For cleaning, users take the spout off a dosing pump by hand. This part clamps it. Distances count outward from the floor of the pump's port.
- Port: M16×1, in the side of an upright round body 40 mm across. It is threaded from 1.7 mm to its face, which is at 9 mm above and below and falls to 7.3 mm at the sides.
- The part presses on the spout's flange, 14.6 mm across, whose outer face is at 2.5 mm. The flange is keyed and must not turn with it.
- Beyond the flange the spout is 11.8 mm across up to 12.5 mm, then 14.2 mm up to 21.5 mm, where the arm's body begins.
- It stays on the spout when undone. The spout is two pieces, welded together at 12.5 mm after this part is on.
- Tightening: up to 0.5 N·m in wet gloves, without tools.
- It meets splashes of ethanol, salt solutions, dilute acids and bases, and is wiped with 70% ethanol.
- Room temperature, 10 to 40 °C; 3,000 a year.

Because the spout is keyed, the thread has to be on a ring that turns round it. I mould that ring in PP, which stands the splashes. The thread lies along the mould's pull, so the part can be unscrewed from it.

The thread is 7 mm long with its lead-in. Of this, 5.9 mm engages above and below, and 4.2 mm at the sides, where the pump's round body falls away. The grip starts 0.5 mm or more outside the port's face. All the thrust therefore goes into the flange, and none is lost against the pump.

Inside, the bore follows the spout in two steps. It is 12.1 mm at the thread and 14.5 mm or more under the grip, which keeps it free of both diameters. At 18.5 mm long, the nut ends 0.5 mm short of the arm's body.

Sixteen ribs bring the grip to 19.2 mm across. The fingers then need 500 N·mm / 9.6 mm = 52 N along the rim, which smooth plastic in a wet glove would hardly give.

CAD program (CadQuery, mm):

```python
"""Arm nut. z = 0 is the end that presses on the flange, 2.5 mm from the port's floor; z points outward."""

import cadquery as cq

ARM_PORT = (16, 1, 9, 7.3)
GLAND_D = 11.6

d, neck, length = ARM_PORT[0] - 0.03, 7, 18.5  # M16 x 1, class 6g
result = (
    cq.Workplane("XZ")
    .polyline([
        (GLAND_D / 2 + 0.25, 0), (d / 2 - 0.6, 0), (d / 2, 0.6), (d / 2, neck), (9.1, neck), (8.95, length - 0.8), (8.2, length),
        (7.35, length), (7.25, neck + 2.5), (GLAND_D / 2 + 0.35, neck + 2.5),
    ])
    .close()
    .revolve(360, (0, 0, 0), (0, 1, 0))
)
ribs = (
    cq.Workplane("XY", origin=(0, 0, neck))
    .polarArray(8.9, 0, 360, 16)
    .rect(1.4, 1.9)
    .extrude(9, taper=1)
)
result = result.union(ribs)
```
